The shaft of a jaw crusher runs in two spherical roller bearings, in housings with identical covers. One bearing must float 5 mm each way as the shaft warms. The other must hold the shaft endwise, and this part fills the gaps beside it, one piece on each side.

- Bearing: 240 × 400 × 128 mm. The flat side of its outer ring runs from 345 to 392 mm in diameter. Rollers and inner ring must turn freely.
- Housing bore: 400 mm.
- Gaps between outer ring and covers: 5.0 mm on the inner side, 5.3 mm on the outer. The covers press on a rim from 364 mm in diameter outward.
- End play left for the bearing: 0.3 mm in all.
- Endwise load: allow a tenth of the bearing's 0.67 MN, or 67 kN.
- It runs in grease.
- The yearly need is 80.

With a loose ring on each side, the same covers serve the fixed and the floating bearing, and only the rings make the difference.

Thickness is the size that counts. Two rings of 5 mm in gaps of 5.0 and 5.3 mm leave the 0.3 mm of end play. Plate as rolled could vary by as much as that, so after laser cutting I grind both faces, which also makes them parallel.

The outside is 399.6 mm, so the ring slides into the 400 mm bore with 0.2 mm all round. The bore is 364 mm, the same as the covers' rim. The ring then touches only the bearing's outer ring and stays clear of the rollers.

Contact runs from 364 to 392 mm in diameter, about 16 600 mm², so 67 kN presses with 4 MPa. Plain S355 is ample for that, needs no hardening, and stays bare in the grease.

CAD program (build123d, mm):

```python
"""Locating ring. One on each side of the pulley's bearing; the flywheel's bearing floats."""

from build123d import *

FRAME_BEARING = (240, 400, 128)             # ISO 15 spherical roller bearing 23148 K
LOCATING_T = 5
SPIGOT_WALL, RING_PLAY = 18, 0.4
CUT = Mode.SUBTRACT
bore = FRAME_BEARING[1] - 2 * SPIGOT_WALL
outside = FRAME_BEARING[1] - RING_PLAY
length = LOCATING_T

with BuildPart() as ring:
    with BuildSketch():
        Circle(outside / 2)
        Circle(bore / 2, mode=CUT)
    extrude(amount=length)

result = ring.part
```
